Seen mostly from behind, this shell closes the right forearm of a toy robot; its seam with the front shell lies in the plane of the elbow axis, from which all distances run. Two 4.3 mm posts of the front shell, on the centre line 16 and 32.8 mm down, end 4 mm ahead of the seam and take 2.2 × 6.5 mm tapping screws with 4.2 mm heads, driven from behind. Between the shells lie the upper arm (14.6 mm wide, 3.5 mm deep behind the axis, and hollow from behind between 1.2 mm side walls), its 4.4 mm trunnions reaching 10.4 mm to each side with 5 mm friction rings at 8.8 mm, and the fist's wrist (14 mm wide, 4.5 mm deep behind the seam), whose 18 mm flange lies 36.6 to 37.7 mm down. A straight arm must not bend backward under 0.45 N·m, of which this shell's share is a push of about 41 N.

Two screws hold the whole forearm, so they also have to line it up. Each sits in a tube that reaches 4.8 mm past the seam and slips 0.8 mm over the front shell's post. That locates the halves without a lip along the 1 mm walls. The screw heads bear on 1.2 mm seats at the bottom of 4.7 mm wells, out of sight and out of a child's reach, and 5.3 mm of screw is left for the post.

The shell is moulded in ABS. Its opening for the upper arm is only 3.5 mm deep, as deep as the arm itself, so its edge touches when the arm is straight. The arm is hollow from behind, so the 41 N doesn't spread along the 15 mm of edge: only the arm's two side walls press on it, near its ends, each on a spot of 1.2 × 1 mm. That makes 41 / 2.4 = 17 MPa, under half the yield stress of ABS, about 40 MPa, and the ribs that seat the trunnions back the edge just outside both spots.

Half bores of 2.3 mm radius close on the trunnions and squeeze the friction rings. The end wall and two ribs at the wrist hold the fist's flange. The back carries the barrel, wristband and side block with only a band, a slot and a few flat pads as relief, as it is seldom seen.

The model, in CadQuery:

```python
"""Forearm rear right."""

import math
import cadquery as cq


def both(half):
    """An outline from its half at +x."""
    return [*half, *((-x, *rest) for x, *rest in reversed(half) if x)]


def rect(x0, x1, y0, y1, r=0):
    return [(x0, y0, r), (x1, y0, r), (x1, y1, r), (x0, y1, r)]


def slope(angle):
    return math.tan(math.radians(angle))


thin_wall = 1
rib = 0.95
draft, shut_draft, rib_draft = 1, 2.5, 0.6
reach = 46  # ribs and bosses run this far from the parting, and end in the wall
engrave, blend = 0.3, 0.5
play = 0.1
lead = 0.3  # lead-in chamfers
clear_d = 2.6
post_d = 4.3
well_d = 4.7
seat, spigot = 1.2, 0.8
elbow_half = 7.3
elbow_r = 3.5
trunnion_r = 2.2
trunnion_length = 3.1
cuff_top, cuff_r, barrel_r, wrist_y = 3.5, 17, 14.3, -39
barrel_profile = [(0, cuff_top + 1.5), (cuff_r, cuff_top - 0.3, 0.8), (cuff_r, -8.3, 0.8), (barrel_r, -10.5), (barrel_r, -32), (0, -32)]
barrel_band = both([(15, -9), (15, -14.3), (6.5, -14.3), (4.3, -11.9)])
wristband = dict(
    front=[(-17.5, -36.3), (-13.5, wrist_y), (18, wrist_y), (18, -26.5), (-17.5, -26.5)],
    plan=[(-16.8, 0), (-16.8, 16.8, 16.8), (17, 16.8, 12), (17.3, 0)],
    side=[(wrist_y, 11.5), (-35.8, 17.2), (-26, 17.2)],
    lean=shut_draft,
)
side_block = dict(front=[(9, -30), (17, -30), (19.3, -26.5, 1), (19.3, -11, 1.5), (9, -11)], plan=[(9, 9), (16.5, 8, 1), (19.5, 5.5)])
side_slot = rect(15, 18, -25, -13, 1.2)
slot_backing = rect(14.2, 18.8, -25.8, -11.5)  # the wall is thicker behind the slot, up into the block's top
cuff_pad, wrist_pad = [(10.7, -4.2), (19, -5.5), (19, -0.3), (10.7, -0.8)], [(-9.5, -33.5), (-19, -34.3), (-19, -29), (-9.5, -29.5)]
forearm_screws, forearm_joint = [(0, -16, 14), (0, -32.8, 16.5)], 4
wrist_half = 7
wrist_z = 4.5
wrist_flange = 2
wrist_rib = 5


def outline(points, inset=0, plane="XY", offset=0):
    """A closed wire through corners (x, y) or (x, y, radius), with every edge moved inward by inset."""
    corners = [cq.Vector(p[0], p[1], 0) for p in points]
    around = list(zip(corners[-1:] + corners, corners, corners[1:] + corners[:1]))
    if sum(a.cross(b).z for a, b, _ in around) < 0:
        return outline(points[::-1], inset, plane, offset)
    turns = []
    for (a, b, c), point in zip(around, points):
        into, out = (b - a).normalized(), (c - b).normalized()
        inward = cq.Vector(0, 0, 1).cross(into + out)
        corner = b + inward * (inset / (1 + into.dot(out)))
        bend = math.atan2(into.cross(out).z, into.dot(out))
        r = max(point[2] - inset * math.copysign(1, bend), 0) if point[2:] and point[2] else 0
        leg, rise = r * math.tan(abs(bend) / 2), r / math.cos(bend / 2) - r
        turns.append((corner - into * leg, corner + inward.normalized() * math.copysign(rise, bend), corner + out * leg))
    at = turns[0][0]
    path = cq.Workplane(plane).workplane(offset=offset).moveTo(at.x, at.y)
    for start, middle, end in turns:
        if (start - at).Length > 1e-6:
            path = path.lineTo(start.x, start.y)
        if (end - start).Length > 1e-6:
            path = path.threePointArc((middle.x, middle.y), (end.x, end.y))
        at = end
    return path.close()


def prism(points, z0, z1, lean=0, inset=0):
    """The outline at z0, drawn to z1; it narrows on the way by the angle lean, or widens if that is negative."""
    if lean < 0:
        return prism(points, z1, z0, -lean, inset + abs(z1 - z0) * slope(lean))
    drawn = outline(points, inset).extrude(abs(z1 - z0), taper=lean)
    return (drawn if z1 > z0 else drawn.mirror("XY")).translate((0, 0, z0))


def rod(x, y, z0, z1, d, lean):
    """A round feature up along z, d across at z0."""
    length = z1 - z0
    return cq.Workplane(obj=cq.Solid.makeCone(d / 2, d / 2 - length * slope(lean), length, cq.Vector(x, y, z0)))


def closed(contour):
    """A side or plan contour, run on past both ends and closed behind the parting plane."""
    ends = [(cq.Vector(*a[:2], 0), cq.Vector(*b[:2], 0)) for a, b in (contour[:2], contour[:-3:-1])]
    first, last = (a + (a - b).normalized() * 1.5 for a, b in ends)
    return [(first.x, -5), (first.x, first.y), *contour[1:-1], (last.x, last.y), (last.x, -5)]


def block(views, inset=0):
    """A block of armour: its front view drawn out with draft, trimmed to its side and plan views."""
    contours = [(plane, views[name]) for name, plane in (("side", "YZ"), ("plan", "XZ")) if name in views]
    depth = min(max(p[1] for p in contour) for _, contour in contours) + 2
    body = outline(views["front"], inset).extrude(depth, taper=views.get("lean", draft))
    for plane, contour in contours:
        body = body.intersect(outline(closed(contour), inset, plane, -200).extrude(400))
    if not inset:
        body = body.edges("not <Z").fillet(blend)
    return body


def paired(*features):
    """Features and their mirror images across the middle."""
    return [*features, *(feature.mirror("YZ") for feature in features)]


def raised(points, z, crown):
    """Relief with this outline at depth z, whose top follows the body crown."""
    return prism(points, 0, z + 4, rib_draft, -z * slope(rib_draft)).intersect(crown)


def sunk(points, floor):
    """A recess with this outline, down to the body floor."""
    return prism(points, 1, reach, -rib_draft, 0.1).cut(floor)


def web(x0, x1, y0, y1, z0):
    """An inner rib from its edge at z0 to the wall."""
    return prism(rect(x0, x1, y0, y1), z0, reach, -rib_draft)


def well_tube(x, y, joint, top=reach):
    """The boss that takes a screw's head; joint is where it meets the other half's post."""
    return rod(x, y, joint - spigot, top, well_d + 2 * rib, -rib_draft)


def well_bore(x, y, joint):
    return rod(x, y, joint + seat, reach, well_d, -rib_draft)


def well_foot(x, y, joint):
    """The socket for the post's end, and the screw's hole."""
    r, mouth = post_d / 2 + play, joint - spigot
    return (
        cq.Workplane("XZ")
        .polyline([
            (0, mouth), (r + lead, mouth), (r, mouth + lead), (r, joint), (clear_d / 2, joint), (clear_d / 2, joint + seat),
            (0, joint + seat),
        ])
        .close()
        .revolve(360, (0, 0), (0, 1))
        .translate((x, y, 0))
    )


def across(x0, x1, d):
    """A cylinder along x."""
    return cq.Workplane("YZ").workplane(offset=x0).circle(d / 2).extrude(x1 - x0)


def barrel(inset=0):
    profile = [(-3, barrel_profile[0][1]), *barrel_profile, (-3, barrel_profile[-1][1])]
    section = cq.Sketch().face(outline(profile, inset).val()).push([(15, -15)]).rect(30, 70, mode="i")
    return cq.Workplane("XY").placeSketch(section).revolve(180, (0, 0), (0, -1))


def forearm_skin():
    skin = barrel().union(block(wristband)).union(block(side_block))
    crown = barrel(-0.5)
    band_crown = cq.Workplane("XZ").circle(barrel_r + engrave).extrude(-wrist_y)
    for relief in [raised(barrel_band, 12, band_crown), *paired(raised(cuff_pad, 8, crown))]:
        skin = skin.union(relief)
    skin = skin.union(raised(wrist_pad, 8, block(wristband, -0.5)))
    return skin.cut(sunk(side_slot, block(side_block, engrave / 2)))


def forearm_room(opening):
    """The hollow, with the trunnions' seats and the openings for the upper arm and the fist."""
    x0, beside_flange = elbow_half + 0.2, wrist_half + wrist_flange + 0.2
    room = barrel(thin_wall).union(block(wristband, thin_wall)).union(block(side_block, thin_wall))
    room = room.cut(prism(slot_backing, 3, reach, -draft).cut(block(side_block, thin_wall + 0.25)))
    for inner_rib in paired(
        web(x0, x0 + 2.3, -trunnion_r - thin_wall, cuff_top, 0),
        web(beside_flange, beside_flange + rib, wrist_y, wrist_y + wrist_rib, 0),
    ):
        room = room.cut(inner_rib)
    trunnions = across(-x0 - trunnion_length, x0 + trunnion_length, 2 * (trunnion_r + play))
    return (
        room.union(trunnions.intersect(prism(rect(-20, 20, -5, 5), 0, 5)))
        .union(prism(rect(-x0, x0, 0, cuff_top + 2), 0, opening, rib_draft))
        .union(prism(rect(-wrist_half - play, wrist_half + play, wrist_y - 1, wrist_y + 3), 0, wrist_z + play, rib_draft))
    )


room = forearm_room(elbow_r)
for x, y, _ in forearm_screws:
    room = room.cut(well_tube(x, y, -forearm_joint))

half = forearm_skin().cut(room)
for x, y, _ in forearm_screws:
    half = half.union(well_tube(x, y, -forearm_joint, 0))
for x, y, _ in forearm_screws:
    half = half.cut(well_bore(x, y, -forearm_joint)).cut(well_foot(x, y, -forearm_joint))

result = half
```
